A 225 cc engine stands on the 3 mm top of a mower's cutting deck and shakes it at 47 Hz. The top needs stiffening from side to side, just ahead of the engine's centre.

- Place: against the top's underside, 72 mm ahead of the crankshaft.
- Ends: fixed to side walls whose inner faces are 518 mm apart. The bends between top and walls have a 3 mm inside radius.
- Below: the blade's highest point turns 70 mm under the top's underside.
- Behind: a belt guard begins 8 mm away, and two lengthwise stiffeners butt against this part 104 mm each side of centre.
- Load: 470 N downward from the engine in a 3 g jolt.
- Life: wet grass and flying grit. One per mower, 400 a year.

Depth matters most here. A 100 mm wide strip of the 3 mm top has a second moment of area of 225 mm⁴. A 3 × 50 mm upright rib has 31,250 mm⁴ by itself, so I stand a flat plate on edge.

The rib is 518 mm long, to reach both side walls, and 50 mm deep. That leaves 20 mm above the blade's highest point. If it carried the whole 470 N at mid-span without help from the top, the moment would be 61 N m and the stress about 49 MPa.

It is S235, which welds readily to the housing, and needs only laser cutting. The two upper corners are cut off by 4 mm to clear the bends. How far it raises the deck's natural frequency above 47 Hz is to be tested.

The model, in CadQuery:

```python
"""Cross rib.

x runs across the mower from its middle, y up from the top's underside, z forward from the rib's rear face, which lies 72 mm ahead of the crankshaft.
"""

import cadquery as cq

DECK_T = 3
DECK_X = 262
RIB_H = 50

start = DECK_T - DECK_X
end = DECK_X - DECK_T

rib = (
    cq.Workplane("XY")
    .polyline([(start, -RIB_H), (end, -RIB_H), (end, -4), (end - 4, 0), (start + 4, 0), (start, -4)])
    .close()
    .extrude(DECK_T)
)

result = rib
```
